Two uprights stand on a robot arm's turret, one on either side of a block 20 mm wide and 30 mm high. Coordinates are in mm from the block's foot at mid-width, x to the rear and z up. The block offers M3 threads at (0, 12.5) and (0, 25.5), and 3 mm dowels at (0, 4.5) and (-6, 26) whose spacing may be 0.5 out.

One upright holds a 5 mm pivot pin at (4, 86), loaded with 20 N. The other holds microswitches on M2 screws at (±4.75, 57.2) and a 3 mm stop pin at (-14.1, 67.5) that takes 98 N. Both must stop the arm's edge, which arrives along the line from (11.2, 84.1) to (13.6, 83.4) with 54 N in all. Extra weight is welcome on this arm. Production is 600 uprights a year, for indoor use.

One shape can do both jobs, so I put every hole in it and make 600 alike. It is laser-cut from 3 mm steel. The holes and the dowel slot are then milled in one set-up, which ties the pivot and the stop pin to the dowels, and zinc plating comes last. Zinc 5 µm thick narrows each hole and the slot by 0.01 mm, so they are milled 0.01 mm over the sizes given here, which hold after plating.

One dowel enters a 3.02 mm hole and fixes the position. The other enters a slot 3.04 mm wide and 4 mm long that points at the first, so it fixes the angle and accepts the 0.5 mm of spacing error.

The plate keeps the block's 20 mm width up to a rounded eye at the pivot. Even if the 98 N pushed square to its length, 37.5 mm above the block, the stress would be 3,675 / 200 = 18 MPa. A lug on the front edge carries the stop pin. A ledge at the rear slopes 17.5° to meet the arm's edge flat.

The part in FreeCAD (millimetres):

```python
"""Upright. One carries the pivot pin, the other two microswitches and the stop pin. The arm's edge stops on both.

It is drawn flat from the block's foot at mid-width: x is the brief's x, y is the brief's z (up), and z is the plate's thickness.
"""

import math
import FreeCAD as App
import Part
from FreeCAD import Vector

SHOULDER_Z = 119.5
TAIL_ANGLE = 38
LEVEL_R = 42
LEAN = 7.5
FORE_RISE = 1
UPPER_RANGE = [-75, 10]
FORE_RANGE = [-85, 20]
LEAD = 0.3
CLEAR = {2: 2.4, 2.5: 2.9, 3: 3.4, 4: 4.5}
DOWEL_D = 3
DOWEL_SEAT = 3.02
DOWEL_SLOT_W = 3.04
DOWEL_SLOT_L = 4
FLOOR_Z = 28.5
FLOOR_T = 5
DECK = FLOOR_Z + FLOOR_T
BLOCK_X = 38
BLOCK_L = 20
BLOCK_SIDE_HOLES = (12.5, 25.5)
ANCHOR_DOWELS = [(0, 4.5), (-6, 26)]
ANCHOR_EYE_R, ANCHOR_CORNER_R, ARM_SWITCH_Z = 6, 3, 90.7
LEDGE_PROUD, LEDGE_T, LEDGE_RUN, LUG_R, LUG_ROOT, CRANK_STOP_REACH = 2, 3, 19, 3.5, 8, 27
UPPER_DEPTH = 50
UPPER_WEB = (13, 119)
PIN_D = 5
LEVER_T = 3
HUB_D = 24
CRANK_TO_KEY = 126
FINGER_R = 44
FINGER_TIP = 3
SWITCH_PITCH = 9.5


def polar(radius, angle):
    return radius * math.cos(math.radians(angle)), radius * math.sin(math.radians(angle))


def wrap(*circles):
    """The face that a band round the circles (x, y, radius) encloses; they are given anticlockwise."""
    pairs = list(zip(circles, circles[1:] + circles[:1]))
    normals = [math.degrees(math.atan2(b[1] - a[1], b[0] - a[0]) - math.acos((a[2] - b[2]) / math.dist(a[:2], b[:2]))) for a, b in pairs]

    def rim(circle, angle):
        return Vector(circle[0], circle[1], 0) + Vector(*polar(circle[2], angle), 0)

    edges = []
    for (a, b), before, after in zip(pairs, normals[-1:] + normals[:-1], normals):
        if a[2]:
            middle = before + (after - before) % 360 / 2
            edges.append(Part.Arc(rim(a, before), rim(a, middle), rim(a, after)).toShape())
        edges.append(Part.LineSegment(rim(a, after), rim(b, after)).toShape())
    return Part.Face(Part.Wire(edges))


def hole(diameter, place):
    return Part.makeCylinder(diameter / 2, LEVER_T, Vector(*place, 0))


def seat(diameter, place):
    """A reamed hole with a lead-in."""
    lead_in = Part.makeCone(diameter / 2 + LEAD, diameter / 2, LEAD, Vector(*place, 0))
    return hole(diameter, place).fuse(lead_in)


def dowel_slot(first, second):
    """A short slot for the second of two dowels, which points at the first."""
    r, half = DOWEL_SLOT_W / 2, (DOWEL_SLOT_L - DOWEL_SLOT_W) / 2
    slot = wrap((-half, 0, r), (half, 0, r))
    angle = math.degrees(math.atan2(second[1] - first[1], second[0] - first[0]))
    slot.Placement = App.Placement(Vector(*second, 0), App.Rotation(Vector(0, 0, 1), angle))
    return slot


def dowel_seats(piece, first, second, depth):
    """A reamed hole places the piece and a slot clocks it, with the dowels' distance up to 0.5 mm out. Both have a lead-in at z = 0."""
    piece = piece.cut(Part.makeCylinder(DOWEL_SEAT / 2, depth, Vector(*first, 0)))
    piece = piece.cut(dowel_slot(first, second).extrude(Vector(0, 0, depth)))
    rims = [
        e for e in piece.Edges
        if e.BoundBox.ZMax < 0.01
        and min(e.CenterOfMass.distanceToPoint(Vector(*p, 0)) for p in (first, second)) < DOWEL_SLOT_L / 2
    ]
    return piece.makeChamfer(LEAD, rims)


ANCHOR_EYE = (LEVEL_R - BLOCK_X, SHOULDER_Z - DECK)
ANCHOR_SWITCH_HOLES = [(k * SWITCH_PITCH / 2, ARM_SWITCH_Z - DECK) for k in (-1, 1)]
ANCHOR_SHOULDER = (-BLOCK_X, ANCHOR_EYE[1])
FINGER_EDGE = CRANK_TO_KEY - 90 - TAIL_ANGLE - FORE_RISE - FORE_RANGE[1] - math.degrees(math.acos((HUB_D / 2 - FINGER_TIP) / FINGER_R))
CRANK_STOP = tuple(sum(parts) for parts in zip(ANCHOR_SHOULDER, polar((HUB_D + DOWEL_D) / 2, FINGER_EDGE), polar(CRANK_STOP_REACH, FINGER_EDGE + 90)))

corner = (ANCHOR_CORNER_R - BLOCK_L / 2, ANCHOR_EYE[1] + ANCHOR_EYE_R - ANCHOR_CORNER_R)
tip, web = UPPER_DEPTH + LEDGE_PROUD, UPPER_WEB[0]

body = wrap((-BLOCK_L / 2, 0, 0), (BLOCK_L / 2, 0, 0), (*ANCHOR_EYE, ANCHOR_EYE_R), (*corner, ANCHOR_CORNER_R))
lug = wrap((*CRANK_STOP, LUG_R), (-BLOCK_L / 2, CRANK_STOP[1] - LUG_ROOT, 0), (-BLOCK_L / 2, CRANK_STOP[1] + LUG_ROOT, 0))
# the ledge
ledge = wrap((LEVEL_R, web, 0), (LEVEL_R, web - LEDGE_RUN, 0), (tip, web - LEDGE_T, 0), (tip, web, 0))
ledge.Placement = App.Placement(Vector(*ANCHOR_SHOULDER, 0), App.Rotation(Vector(0, 0, 1), -LEAN - UPPER_RANGE[1]))

thickness = Vector(0, 0, LEVER_T)
plate = body.extrude(thickness).multiFuse([lug.extrude(thickness), ledge.extrude(thickness)]).removeSplitter()
plate = plate.cut(seat(PIN_D, ANCHOR_EYE))
for height in BLOCK_SIDE_HOLES:
    plate = plate.cut(hole(CLEAR[3], (0, height)))
plate = dowel_seats(plate, *ANCHOR_DOWELS, LEVER_T)
plate = plate.cut(hole(DOWEL_D, CRANK_STOP))
for place in ANCHOR_SWITCH_HOLES:
    plate = plate.cut(hole(CLEAR[2], place))

result = plate
Part.show(result)
```
